We need the deck that lies on a quadcopter's four arms and carries its electronics, 500 a year. Datum: frame centre, X forward, Y left.

M3 × 12 screws come from below, their heads seated 8 mm under your underside, at radii 8.7 and 32 mm on lines 52.9° either side of X, fore and aft. One more is at the centre. Nobody can hold a nut once boards are fitted.

Boards: M3 at 30.5 mm square, or at 20 mm square with heads that mustn't touch the arms sliding below. Transmitter: M2 at 20 and 25.5 mm square, centred on X −46.3. Posts 5 mm across stand on top at (−25.5, ±15.7) and (−68, 0), on M3 screws. Two 2 mm webs push in from below at X ±17.4, with 3.5 mm tabs centred on Y ±7.25.

A crash pushes 467 N at an outer arm screw and 367 N at an inner one.

The plate must hold thirteen threads without a spanner and keep its underside clear where the arms slide. It is routed from 2.5 mm carbon-epoxy sheet; phenolic laminate serves for trial fits only.

Thirteen 4.2 mm holes take press nuts with their flanges on top, so the screws pull the flanges down on the plate. With a 1 mm flange the grip is 8 + 2.5 + 1 = 11.5 mm, right for a 12 mm screw. The holes are square-edged so that the whole flange bears.

The 20 mm stack gets 6.3 mm countersinks from below, which sink its heads. They leave only 0.4 mm to the inner nut holes at that face, the plate's weak spot. The web slots are 0.02 mm shorter than the tabs, so the webs stay in. Their corners have 1 mm reliefs. Windows lighten the tail. The plate is cut underside up, so countersinks and lead-ins need no turning over.

The model, in CadQuery:

```python
"""Mid plate. Drawn underside up, as the screws enter it."""

import math
import cadquery as cq

PLATE_T = 2.5
WEB_T = 2
M3_CLEAR = 3.2
M2_CLEAR = 2.2
LEAD_IN = 0.3  # chamfer where a screw enters a deck, an arm or a standoff
TAB_GRIP = 0.01  # tight at each end of a tab that is pushed in by hand and stays standing
SHEET_PLAY = 0.03  # at each face of a tab
TAB_R = 0.6  # at the roots of a tab; its slot has a lead-in chamfer of this size, which clears it
RELIEF_D = 1  # drilled in the corners of slots, so that square edges seat
RELIEF_IN = 0.3  # its centre, from both walls
MOUTH_DEPTH = TAB_R + RELIEF_IN / 2  # of the taper that makes a slot's lead-in, which runs out inside the slot
NUT_HOLE_D = 4.2  # square-edged, so that the whole flange bears; the lead-in is on the nut
ARM_ANGLE = 52.9  # from the fore-and-aft line: a compressed X
INNER_SCREW_R, OUTER_SCREW_R = 8.7, 32
STACK = 30.5  # 30.5 x 30.5 M3 flight stack
SMALL_STACK = 20  # 20 x 20 M3 flight stack
VTX_X, VTX_SQUARES = -46.3, (20, 25.5)  # 20 x 20 and 25.5 x 25.5 M2 video transmitters
SMALL_STACK_SINK_D = 6.3  # under the mid plate: a small stack's ISO 7046 M3 heads lie flush, and the arms slide over them
REAR_POST = (-25.5, 15.7)
TAIL_POST = (-68, 0)
WEB_L = 18  # a strut between the heels of a left and a right arm
WEB_X = 17.4
WEB_UPPER_TAB = 3.5
TAIL = [(-65.7, 16.5, 4), (-75.2, 0, 5)]
CLAMP_END = [(19.7, 0, 60), (22.2, 16.8, 25), (29.6, 35.9, 5.7)]  # the short, hollow end of both lower plates, and its lobe
CLAMP_WAIST = (0, 23.7, 22)
CLAMP_LOBE = (24.5, 33.8, 5.5)  # where the long end of a lower plate leaves the clamp
MID_NECK = [(-26.6, 23, 4), (-32, 18.7, 10)]
MID_WINDOWS = ([(-60, 1.8, 1.4), (-46.3, 1.8, 3), (-39.2, 12.2, 1.5)], [(-46.5, 1.8, 1.4), (-27.8, 1.8, 3), (-22.2, 9.8, 1.8)])
SIN, COS = math.sin(math.radians(ARM_ANGLE)), math.cos(math.radians(ARM_ANGLE))


def both_sides(x, y):
    return [(x, y), (x, -y)]


def four_corners(x, y):
    return [(x, y), (x, -y), (-x, -y), (-x, y)]


def other_side(corners):
    return [(x, -y, r) for x, y, r in reversed(corners)]


def other_end(corners):
    return [(-x, y, r) for x, y, r in reversed(corners)]


def whole(half):
    """A left half, front to back, and its right half."""
    return half + other_side([corner for corner in half if corner[1]])


def slot_reliefs(slots):
    return [(x + dx, y + dy) for x, y, length, width in slots for dx, dy in four_corners(length / 2 - RELIEF_IN, width / 2 - RELIEF_IN)]


def outline(corners):
    """A closed polyline with rounded corners (x, y, radius), on the face that the screws enter."""
    points = [cq.Vector(x, y, 0) for x, y, _ in corners]
    shape = cq.Workplane("XY", origin=(0, 0, PLATE_T))
    for i, (_, _, r) in enumerate(corners):
        point = points[i]
        back = (points[i - 1] - point).normalized()
        ahead = (points[(i + 1) % len(points)] - point).normalized()
        half_angle = back.getAngle(ahead) / 2
        start = point + back * (r / math.tan(half_angle))
        middle = point + (back + ahead).normalized() * (r / math.sin(half_angle) - r)
        end = point + ahead * (r / math.tan(half_angle))
        shape = shape.lineTo(start.x, start.y) if i else shape.moveTo(start.x, start.y)
        shape = shape.threePointArc((middle.x, middle.y), (end.x, end.y))
    return shape.close()


SHORT_POSTS = both_sides(*REAR_POST) + [TAIL_POST]
ARM_SCREWS = [place for r in (INNER_SCREW_R, OUTER_SCREW_R) for place in four_corners(r * COS, r * SIN)]
STACK_SCREWS = four_corners(STACK / 2, STACK / 2)
PRESS_NUTS = ARM_SCREWS + STACK_SCREWS + [(0, 0)]
SMALL_STACK_HOLES = four_corners(SMALL_STACK / 2, SMALL_STACK / 2)
VTX_HOLES = [(VTX_X + x, y) for side in VTX_SQUARES for x, y in four_corners(side / 2, side / 2)]
MID_SLOTS = [(x, y, WEB_T + 2 * SHEET_PLAY, WEB_UPPER_TAB - 2 * TAB_GRIP) for x, y in four_corners(WEB_X, (WEB_L - WEB_UPPER_TAB) / 2)]
MID_OUTLINE = whole([*CLAMP_END, CLAMP_WAIST, *other_end([CLAMP_LOBE]), *MID_NECK, *TAIL])


def slot_mouth(x, y, length, width):
    """A slot's lead-in chamfer, from its rim on the face that the tabs enter."""
    rim = cq.Sketch().rect(length + 2 * TAB_R, width + 2 * TAB_R).vertices().fillet(TAB_R + RELIEF_IN)
    return cq.Workplane("XY", origin=(x, y, PLATE_T)).placeSketch(rim).extrude(-MOUTH_DEPTH, taper=45)


plate = outline(MID_OUTLINE).extrude(-PLATE_T)

for window in MID_WINDOWS:
    plate = plate.cut(outline(window).extrude(-PLATE_T))
    plate = plate.cut(outline(other_side(window)).extrude(-PLATE_T))

for x, y, length, width in MID_SLOTS:
    slot = cq.Workplane("XY", origin=(x, y, 0)).rect(length, width).extrude(PLATE_T)
    plate = plate.cut(slot).cut(slot_mouth(x, y, length, width))

result = (
    plate
    .pushPoints(slot_reliefs(MID_SLOTS)).hole(RELIEF_D)
    .pushPoints(PRESS_NUTS).hole(NUT_HOLE_D)
    .pushPoints(SHORT_POSTS).cskHole(M3_CLEAR, M3_CLEAR + 2 * LEAD_IN, 90)
    .pushPoints(SMALL_STACK_HOLES).cskHole(M3_CLEAR, SMALL_STACK_SINK_D, 90)
    .pushPoints(VTX_HOLES).hole(M2_CLEAR)
)
```
